Behind a drawer's front wall a latch bolt slides up and down on a spring. Stored cases mustn't lean on it, and the spring needs a seat. One part should do both, 4,000 a year.

Datum: the wall's back face, its top edge, midline.

- Fixing: two M4 studs at ±40, 17 down, standing out 6.1, with serrated nuts 9.5 across. The part goes on last, from behind and below, and its fitting should load the spring.
- Spring: 7 across, axis 4.3 back. Its lower end sits 64 down and pushes down with 6 to 11 N. At its free length it is 6 longer than fitted.
- The bolt is 56 wide. With its screw heads it reaches 18.8 back, and 62.5 down at the end of travel. Its nose rises above the wall, so leave the top open.
- Contents stand in a row 133 wide, with their tops 11.6 down, and every millimetre back costs storage: 21 is the limit.

The part is a folded box, open at the top and towards the wall, in 0.91 mm steel. It is laser cut, folded (feet and floor first, then the sides), tumbled and powder coated.

It is 61 mm wide, which leaves 1.6 mm each side of the bolt. At 20.5 mm deep, its inside face clears the screw heads by 0.8 mm. The floor folds forward from the back to form the spring's seat, 64 mm down, and stops 0.4 mm short of the wall.

Two feet, 98 mm over their tips, lie flat on the wall. Their 5 mm slots are open at the top, so the guard slides up onto the studs and compresses the spring on the way. The spring then pushes it back down, off the studs. The grip of the two serrated nuts holds it, against only 11 N. The feet's outer corners are rounded to 3 mm.

CAD program (OpenSCAD, mm):

```openscad
/*
Latch guard. The wall's back face is at y = 1.9, its top edge at z = 165 and
its midline at x = 0; +y points back and +z up.
*/

$fn = 96;

STOUT = 1.9;
LIGHT = 0.91; // 20 gauge steel: thickness and inside bend radius
LIGHT_R = 0.9;
LIGHT_BEND = LIGHT + LIGHT_R;
RELIEF = 1.6;
TIP_R = 1;
CORNER = LIGHT_BEND + RELIEF; // relief where two bends meet
TAB_R = 3;
MIDDLE_STUDS = [for (x = [-40, 40]) [x, 148]]; // hold the guard on the wall
STUD_HOLE = 5;
LATCH_Z = 141;
SPRING_L = 20;
SPRING_TOP = -20;
GUARD_W = 61; // takes the room of two cases
GUARD_D = 20.5;
GUARD_TOP = 155;
GUARD_SPAN = 98;
SEAT_Z = LATCH_Z + SPRING_TOP - SPRING_L;
GUARD_BOTTOM = SEAT_Z + LIGHT_R;
SEAT_W = GUARD_W - 2 * CORNER;
SEAT_L = GUARD_D - 0.4;

x = GUARD_W / 2;
foot = STOUT + LIGHT;
back = STOUT + GUARD_D;
eps = 0.01;

// points of a quarter-turn bend, from angle a to angle b
function arc(centre, r, a, b, steps = $fn / 4) =
    [for (i = [0:steps]) let (t = a + (b - a) * i / steps)
        centre + r * [cos(t), sin(t)]];

module rounded(r) {
    offset(r = r) offset(delta = -r) children();
}

// right half of the bent sheet, seen from above
module half_plan() {
    back_bend = [x - LIGHT_BEND, back - LIGHT_BEND];
    foot_bend = [x + LIGHT_R, foot + LIGHT_R];
    polygon(concat(
        [[-eps, back]],
        arc(back_bend, LIGHT_BEND, 90, 0),
        arc(foot_bend, LIGHT_R, 180, 270),
        [[GUARD_SPAN / 2 + eps, foot], [GUARD_SPAN / 2 + eps, STOUT]],
        arc(foot_bend, LIGHT_BEND, 270, 180),
        arc(back_bend, LIGHT_R, 0, 90),
        [[-eps, back - LIGHT]]
    ));
}

module guard() {
    intersection() {
        linear_extrude(GUARD_TOP + eps)
            for (side = [0, 1])
                mirror([side, 0]) half_plan();

        // front outline, with rounded tabs
        translate([0, back + eps, 0])
            rotate([90, 0, 0])
                linear_extrude(back + eps)
                    rounded(TAB_R)
                        translate([-GUARD_SPAN / 2, GUARD_BOTTOM])
                            square([GUARD_SPAN, GUARD_TOP - GUARD_BOTTOM]);
    }
}

module seat() {
    bend = [back - LIGHT_BEND, GUARD_BOTTOM];
    tip = back - SEAT_L;
    intersection() {
        rotate([90, 0, 90])
            linear_extrude(SEAT_W + 2 * eps, center = true)
                polygon(concat(
                    [[back, GUARD_BOTTOM + 1]],
                    arc(bend, LIGHT_BEND, 0, -90),
                    [[tip - eps, SEAT_Z - LIGHT], [tip - eps, SEAT_Z]],
                    arc(bend, LIGHT_R, -90, 0),
                    [[back - LIGHT, GUARD_BOTTOM + 1]]
                ));

        // the outline runs past the back, so only the tip is rounded
        linear_extrude(GUARD_TOP)
            rounded(TIP_R)
                translate([-SEAT_W / 2, tip])
                    square([SEAT_W, SEAT_L + 2 * TIP_R]);
    }
}

module slot(length) {
    rotate([90, 0, 0])
        linear_extrude(foot + eps)
            hull()
                for (z = [0, length])
                    translate([0, z]) circle(d = STUD_HOLE);
}

difference() {
    union() {
        guard();
        seat();
    }

    // open slots: it slides up onto the studs, and so loads the spring
    for (stud = MIDDLE_STUDS)
        translate([stud[0], foot + eps, stud[1]])
            slot(2 * (GUARD_TOP - stud[1]));
}
```
